Housing for a robot's right drive wheel and its swinging arm. Datum: floor midway between the wheels; x rearward, y outward, z up, mm.

- Chassis: underside z=22, opening x -78.4 to 48.4, y 70.1 to 136.4, front outer corner cut off. 2.9 screws from below: (-83.5,91), (53.5,82), (53.5,122).
- Deck ribs rest on top at z=77.5.
- Arm pin: 4 by 40, x=-65, z=22, from y=70.5; goes in from below with the arm, which there fills y 73.6 to 107.7.
- Wheel: 72 diameter, axle x=0, z=36, y 108.5 to 124.5. Motor top z=71.2, out to y=132.3.
- Upper stop: the arm's axle boss, top z=44.7 at y=102, 33 N.
- Spring: hooks on at (38,81), z=62, pulls forward with 15 N, drawn on from inboard after the arm.
- Pin cap: face z=13.9, 2.2 screws (-83.5,78), (-83.5,104), (-63.5,114).
- Harness: inboard side, x=-17, z=72.5.

3,000 a year.

Everything enters from below, so I make an open-bottomed box in moulded PC-ABS with 2.5 mm walls. Flanges remain only at the two ends, where the screws are.

The pin lies in a slot through the inboard wall and an inner rib. The slot is 4.3 mm wide at the pin's middle and widens to 5.2 mm at its mouth, so it needs no side core and the cap closes it. The third cap screw goes into a hollow post from the roof.

The upper stop is a rib 16 mm long that hangs 30 mm from the roof. Two cross ribs keep it from folding; 33 N is a light load on it.

The spring's post also hangs from the roof. A gusset ends 5 mm above the hook, so the post bends under 15 × 5 = 75 N mm. On about 3.7 by 3.4 mm that is 11 MPa. Below the hook the post reaches further back, which keeps the spring on. Inboard windows let the spring and the harness through.

The part in build123d (millimetres):

```python
"""Right wheel housing."""

import functools
import math
from build123d import *

def step(point, length, angle):
    return point[0] + length * math.cos(math.radians(angle)), point[1] + length * math.sin(math.radians(angle))


def lean(height, angle):
    return height * math.tan(math.radians(angle))


DRAFT, SHUT_OFF = 1, 3  # an edge along which the mould's halves shut on each other leans more
RIB, ROOT_R = 1.8, 0.7  # a rib's root is rounded with a quarter of the wall, and an inside corner between walls with half
BOSS_D = 6.6
CLEAR_D = 3.3
SMALL_BOSS_D = 5.2
SMALL_PILOT_D = 1.75
FLOOR_Z, FLOOR_TOP_Z = 22, 25
WHEEL_D, WHEEL_W, TRACK, DROP = 72, 16, 233, 30
WHEEL_IN_W = (TRACK - WHEEL_W) / 2
AXLE, PIVOT, PIVOT_D = (0, WHEEL_D / 2), (-65, 22), 4
STAGES = [(0.5, 15, 53), (0.6, 15, 45), (0.7, 15, 36), (0.8, 16, 40)]  # module, pinion, wheel: 63.6 to 1
STAGE_ANGLES = [78, 140, 218, 165]  # from each wheel toward its pinion
SHAFTS = [AXLE]  # motor, three stepped gears, axle
for (module, pinion, wheel), angle in zip(STAGES[::-1], STAGE_ANGLES[::-1]):
    SHAFTS.insert(0, step(SHAFTS[0], module * (pinion + wheel) / 2, angle))
PLATE_OUT_W = 97
GEAR_BOSS_D = 6.4
BEARING_W = (89, 106)
BEARING_BOSS_D = 17.6
PIVOT_TO_W = 107.7
PIVOT_PIN_L = 40
SPRING_HOOK = (38, 62)
SPRING_POST = (-0.6, 3)
SPRING_W = 81
ARM_L = math.dist(PIVOT, AXLE)
ARM_SWING = math.degrees(math.asin((AXLE[1] - PIVOT[1]) / ARM_L) - math.asin((AXLE[1] - DROP - PIVOT[1]) / ARM_L))


def swung(point, angle=ARM_SWING):
    """Where a point of the wheel arm lies once the arm has dropped by angle."""
    heading = math.degrees(math.atan2(point[1] - PIVOT[1], point[0] - PIVOT[0]))
    return step(PIVOT, math.dist(PIVOT, point), heading - angle)


CAP_Z = swung(SHAFTS[2])[1] - GEAR_BOSS_D / 2 + 0.1  # the second gear's boss lands on the pivot cap at full drop
HOUSING = [(-78, 70.5), (48, 70.5), (48, 136), (-60, 136), (-78, 118)]
HOUSING_WALL, HOUSING_Z, HOUSING_DRAFT = 2.5, 77.5, 0.6
HOUSING_SCREWS = [(-83.5, 91), (53.5, 82), (53.5, 122)]
CAP_SCREWS = [(-83.5, 78), (-83.5, 104), (-63.5, 114)]
HARNESS_X, HARNESS_Z = -17, 72.5


class Outline(BaseSketchObject):
    """A polygon; a corner (x, y, r) is rounded."""

    def __init__(self, corners, mode=Mode.ADD):
        with BuildSketch() as sketch:
            Polygon(*(c[:2] for c in corners), align=None)
            for x, y, r in (c for c in corners if len(c) == 3):
                fillet(sketch.vertices().sort_by_distance((x, y, 0))[0], r)
        super().__init__(sketch.sketch, mode=mode)


class Turned(BasePartObject):
    """A profile of (radius, z) corners revolved about z, all round or between two bearings."""

    def __init__(self, profile, span=(-180, 180), mode=Mode.ADD):
        with BuildPart() as body:
            with BuildSketch(Plane.XZ.rotated((0, 0, 180 - span[1]))):
                Outline(profile)
            revolve(axis=Axis.Z, revolution_arc=span[1] - span[0])
        super().__init__(body.part, mode=mode)


class Boss(Turned):
    """A round boss or hole, d across at its root and narrowing by the draft toward its tip, whose edge r rounds."""

    def __init__(self, d, root, tip, draft=DRAFT, mode=Mode.ADD, r=0):
        edge = d / 2 - lean(abs(tip - root), draft), tip
        super().__init__([(0, root), (d / 2, root), (*edge, r) if r else edge, (0, tip)], mode=mode)


class Bore(Boss):
    """A straight hole."""

    def __init__(self, d, start, end):
        super().__init__(d, start, end, 0, Mode.SUBTRACT)


class Pilot(Boss):
    """A drafted hole, d across at its middle."""

    def __init__(self, d, mouth, end):
        super().__init__(d + lean(abs(end - mouth), 0.6), mouth, end, 0.6, Mode.SUBTRACT)


class Drafted(BasePartObject):
    """Corners or a sketch extruded from root to tip, narrowing by the draft; r rounds the tip's edges."""

    def __init__(self, outline, root, tip, draft=DRAFT, mode=Mode.ADD, r=0):
        with BuildPart() as body:
            with BuildSketch(Plane.XY.offset(root)):
                Outline(outline) if isinstance(outline, list) else add(outline)
            extrude(amount=abs(tip - root), taper=draft)
            if r:
                fillet(body.faces().sort_by(Axis.Z)[-1].edges(), r)
            if tip < root:
                mirror(about=Plane.XY.offset(root), mode=Mode.REPLACE)
        super().__init__(body.part, mode=mode)


class Ribs(BasePartObject):
    """Straight ribs between pairs of points, t thick at the root."""

    def __init__(self, lines, root, tip, t=RIB, mode=Mode.ADD):
        with BuildPart() as body:
            for a, b in lines:
                across = math.degrees(math.atan2(b[1] - a[1], b[0] - a[0])) + 90
                Drafted([step(p, s * t / 2, across) for p, s in ((a, -1), (b, -1), (b, 1), (a, 1))], root, tip, 0.6)
        super().__init__(body.part, mode=mode)


def box(x0, x1, y0, y1, r=None):
    return [(x, y, r) if r else (x, y) for x, y in ((x0, y0), (x1, y0), (x1, y1), (x0, y1))]


def inside_corners(part, least=45):
    """The inside edges of a piece at which its surface turns by least degrees or more."""
    sides = {}
    for face in part.faces():
        for edge in face.edges():
            along = edge.tangent_at(0.5)
            sides.setdefault(edge, []).append((face.normal_at(edge @ 0.5), along))
    turn = lambda first, second: first[0].cross(second[0]).dot(first[1])
    return ShapeList(edge for edge, pair in sides.items() if len(pair) == 2 and turn(*pair) < -math.sin(math.radians(least)))


def ahead_of(x, z, angle):
    """All that lies ahead of a plane through (x, z) that leans rearward by angle."""
    with BuildPart() as room:
        with BuildSketch(Plane.XZ):
            Outline([(-300, -40), (x + lean(-40 - z, angle), -40), (x + lean(160 - z, angle), 160), (-300, 160)])
        extrude(amount=300, both=True)
    return room.part


def housing_outline(grow, side=1):
    with BuildSketch() as outline:
        Outline([(x, side * y, 5) for x, y in HOUSING])
        if grow:
            offset(amount=grow)
    return outline.sketch


def housing_body(inset):
    with BuildPart() as body:
        Drafted(housing_outline(-inset), CAP_Z, HOUSING_Z - inset, HOUSING_DRAFT, r=1.5 * HOUSING_WALL - inset)
    return body.part


def pivot_slot():
    """The slot that takes the pivot pin from below, through the inboard wall and the rib."""
    x, z, r = *PIVOT, PIVOT_D / 2 + 0.1
    roof = r - 0.05
    mouth = roof + lean(z + r - CAP_Z, SHUT_OFF)
    with BuildPart() as slot:
        with BuildSketch(Plane.XZ.offset(-HOUSING[0][1] + 1)):
            Outline([(x - mouth, CAP_Z), (x + mouth, CAP_Z), (x + roof, z + r, r - 0.1), (x - roof, z + r, r - 0.1)])
        extrude(amount=-PIVOT_PIN_L - 1.2)
    return slot.part


def housing_windows():
    """The harness's way out, the window over the spring hook, and the one through which the spring is drawn onto it."""
    x, z = SPRING_HOOK
    with BuildPart() as windows:
        Drafted(box(HARNESS_X - 5, HARNESS_X + 5, HOUSING[0][1] - 3, HOUSING[0][1] + 5), HOUSING_Z, HARNESS_Z - 4, 3)
        Drafted(box(x + SPRING_POST[1] - 0.55, x + 6, SPRING_W - 2.9, SPRING_W + 2.9), HOUSING_Z, z - 1, SHUT_OFF)
        Drafted(box(x - 36, x + 4, HOUSING[0][1] - 4, SPRING_W - 5, 2), HOUSING_Z, z - 5, 3)
    return windows.part


@functools.cache
def make_right_wheel_housing():
    roof, flange = HOUSING_Z - HOUSING_WALL, CAP_Z + HOUSING_WALL
    (front, inboard), rear = HOUSING[0], HOUSING[1][0]
    stop_w = (PLATE_OUT_W + BEARING_W[1]) / 2 + 0.5
    with BuildPart() as housing:
        add(housing_body(0))
        Drafted(housing_outline(15), CAP_Z, flange, 0)
        fillet(inside_corners(housing.part), HOUSING_WALL / 2)
        with BuildPart(mode=Mode.INTERSECT):  # the flange stays at both ends only
            add(housing_body(0))
            Drafted(box(front - 9.5, front + 5, inboard + 3.5, 116.5, 3), CAP_Z, FLOOR_Z)
            Drafted(box(rear - 5, rear + 9.5, 77.5, 126.5, 3), CAP_Z, FLOOR_Z)
        add(housing_body(HOUSING_WALL), mode=Mode.SUBTRACT)
        with Locations(*HOUSING_SCREWS):
            Boss(BOSS_D + 0.6, flange, FLOOR_Z)
            Bore(CLEAR_D, CAP_Z, FLOOR_Z)
        with Locations(*CAP_SCREWS[:2]):
            Boss(SMALL_BOSS_D, flange, FLOOR_Z)
            Bore(SMALL_PILOT_D, CAP_Z, FLOOR_Z)
        Ribs([((front + 1.5, PIVOT_TO_W + 1.5), (PIVOT[0] + 5.4, PIVOT_TO_W + 1.5))], roof, CAP_Z, 3.2)
        stop_z = AXLE[1] + BEARING_BOSS_D / 2 - lean(stop_w - 1 - PLATE_OUT_W, DRAFT)  # the bearing boss carries the robot on this rib
        Ribs([((-8, stop_w), (8, stop_w))], roof, stop_z, 2.6)
        Ribs([((x, PLATE_OUT_W + 2), (x, WHEEL_IN_W - 2)) for x in (-7, 7)], roof, stop_z + 1, 2)
        fillet(inside_corners(housing.part).filter_by(lambda edge: edge.center().Z > FLOOR_TOP_Z), ROOT_R)
        with Locations(CAP_SCREWS[2]):  # a hollow post that takes the dropped arm's weight and keeps the pivot pin in
            Boss(7.8, roof, CAP_Z)
            Ribs([((0, -5), (0, 0))], roof, CAP_Z, 6.4)
            Boss(4.4, HOUSING_Z, FLOOR_TOP_Z, mode=Mode.SUBTRACT)
            Pilot(SMALL_PILOT_D, CAP_Z, FLOOR_Z + 1)
        add(pivot_slot(), mode=Mode.SUBTRACT)
        x, z = SPRING_HOOK
        Drafted(box(x + SPRING_POST[0], x + 5.2, SPRING_W - 2, SPRING_W + 2), roof, z - 3.2)
        with BuildPart():  # gusset against the spring's pull
            Ribs([((x - 14, SPRING_W), (x + 0.5, SPRING_W))], roof, z + 5, 2.4)
            add(ahead_of(x, z + 5, -45), mode=Mode.SUBTRACT)
        add(housing_windows(), mode=Mode.SUBTRACT)
    return housing.part


result = make_right_wheel_housing()
```
